This wall closes the left side of a cleaning robot's hull and carries one track; x counts rearward from the hull's middle, heights from the glass. It joins, watertight, a 3 mm pan of 5052 aluminium (ends at x = ±321, floor underside at 20, stepping up to 76 behind x = 186) and a deck with its underside at 172. On its dry inside it holds a gearbox at (-247, 75) with a 55 mm pilot recess, four M6 on a 104 mm circle and 20 N m peak, centred by the spigot of a gasketed seal housing that sits on the wall's outside; in the spray it holds four fixed 10 mm roller axles at x = ±50 and ±150, height 29; a 12 mm idler axle at (251, 57) that slides 12 forward and 6 back; its tensioner's two M4 screws at x = 222, heights 48 and 66; M6 supports at x = -145, 15 and 175, height 68; and a guard's M5 screws at x = ±90 and ±270, height 161. Yearly need: 300.

The pan is 5052, so I cut the wall from the same alloy and weld it on. It is flat, and a laser makes the outline and all through holes in one setting.

The thickness comes from the roller axles. They stand at height 29, beside the dry room, so their sockets must stay blind. In 5 mm sheet I mill them 4 mm deep and 10.2 mm wide, with a small lead-in, and 1 mm of metal keeps the water out.

The idler's slot may pass right through, as it ends at height 63, below the raised floor. It is 12.3 mm wide, for a 12 mm axle.

The gearbox hole is 55.5 mm, which lets the seal housing's 55 mm spigot through, and the housing's gasket closes it. The M6 holes of gearbox and supports also open into the dry room, so their screws need O-rings under the heads. At 20 N m the gearbox's four screws take 20 / (4 x 0.052) = 96 N each, which is little for this sheet. The guard's holes are 6.4 mm, for closed M5 clinch nuts.

The lower edge lies at height 15, 5 mm below the floor, which leaves a ledge for the weld. A 40 mm radius rounds the rear corner, where the floor is high.

The model, in CadQuery:

```python
"""Left wall. Lies flat, y its height above the glass; the face at z = WALL_T looks at the track."""

import math
import cadquery as cq

HULL_L = 642
DECK_Z = 175
PAN_T = 3
WALL_T = 5
KEEL_Z = 15
END_X = HULL_L / 2
ROOF_Z = DECK_Z - PAN_T
GUARD_SCREWS, GUARD_SCREW_DROP = (-270, -90, 90, 270), 14
TRACK_PITCH = 10
TRACK_TEETH = 137
TRACK_LAND = 0.92
TRACK_TOOTH = ((2.65, 0), (1.75, 2.5))  # half width and depth, at root and tip
DRIVE_X = -247
DRIVE_Z = 75
WHEEL_TEETH = 43
WHEEL_PITCH_R = WHEEL_TEETH * TRACK_PITCH / math.tau
TIP_DEPTH = TRACK_LAND + TRACK_TOOTH[1][1]
TIP_Z = DRIVE_Z - WHEEL_PITCH_R + TIP_DEPTH  # tooth tips of the lower run
IDLER_D = 94
IDLER_TRAVEL = (-12, 6)  # forward, where the idler's rim passes under the guide rib inside the track belt (that takes 10.2), and back, to tension the belt
IDLER_PITCH_R, IDLER_Z = IDLER_D / 2 + TIP_DEPTH, TIP_Z + IDLER_D / 2
TRACK_RUN = (TRACK_TEETH * TRACK_PITCH - math.pi * (WHEEL_PITCH_R + IDLER_PITCH_R)) / 2
TRACK_RUN -= (WHEEL_PITCH_R - IDLER_PITCH_R) ** 2 / TRACK_RUN  # the straight part of each run
IDLER_X = DRIVE_X + TRACK_RUN
ROLLER_D, ROLLER_XS = 38, (-150, -50, 50, 150)
ROLLER_Z = TIP_Z + ROLLER_D / 2
AXLE_SOCKET = 4
SPACER_XS = (-145, 15, 175)
SPACER_Z = 68
BLOCK_X = 222
BLOCK_SCREWS = 18
END_BEARING, ROLLER_BEARING = (12, 28, 8, 17.1), (10, 26, 8, 15.1)  # bore, outside, width, inner ring: 6001, 6000
GEARBOX_PCD = 104
GEARBOX_PILOT = 55
CLEAR = {3: 3.4, 4: 4.5, 5: 5.5, 6: 6.6, 8: 9}
CLINCH = {4: (5.4, 7.9, 2), 5: (6.4, 8.7, 2), 6: (8.7, 11, 4)}  # hole, body, height
LEAD = 0.5  # lead-in chamfer of seats and shaft ends

BLOCK_HOLES = [(BLOCK_X, IDLER_Z + k * BLOCK_SCREWS / 2) for k in (-1, 1)]
IDLER_SLOT_W, AXLE_SOCKET_D = END_BEARING[0] + 0.3, ROLLER_BEARING[0] + 0.2

wall = (
    cq.Workplane("XY")
    .polyline([(-END_X, ROOF_Z), (-END_X, KEEL_Z), (END_X, KEEL_Z), (END_X, ROOF_Z)])
    .close()
    .extrude(WALL_T)
    .edges("|Z and <X and <Y")
    .fillet(8)
    .edges("|Z and >X and <Y")
    .fillet(40)
)

# gearbox pilot and flange screws
wall = (
    wall.faces(">Z")
    .workplane(origin=(DRIVE_X, DRIVE_Z, 0))
    .hole(GEARBOX_PILOT + 0.5)
    .polarArray(GEARBOX_PCD / 2, 45, 360, 4)
    .hole(CLEAR[6])
)

# idler slot, screw holes and axle sockets
wall = (
    wall.faces(">Z")
    .workplane(origin=(0, 0, 0))
    .pushPoints([(IDLER_X + sum(IDLER_TRAVEL) / 2, IDLER_Z)])
    .slot2D(IDLER_TRAVEL[1] - IDLER_TRAVEL[0] + IDLER_SLOT_W, IDLER_SLOT_W)
    .cutThruAll()
    .pushPoints([(x, SPACER_Z) for x in SPACER_XS])
    .hole(CLEAR[6])
    .pushPoints(BLOCK_HOLES)
    .hole(CLEAR[4])
    .pushPoints([(x, DECK_Z - GUARD_SCREW_DROP) for x in GUARD_SCREWS])
    .hole(CLINCH[5][0])
    .pushPoints([(x, ROLLER_Z) for x in ROLLER_XS])
    .hole(AXLE_SOCKET_D, AXLE_SOCKET)
)

# lead-in of the axle sockets
result = (
    wall.faces(">Z")
    .edges("%CIRCLE")
    .filter(lambda e: abs(e.radius() - AXLE_SOCKET_D / 2) < 0.001)
    .chamfer(LEAD)
)
```
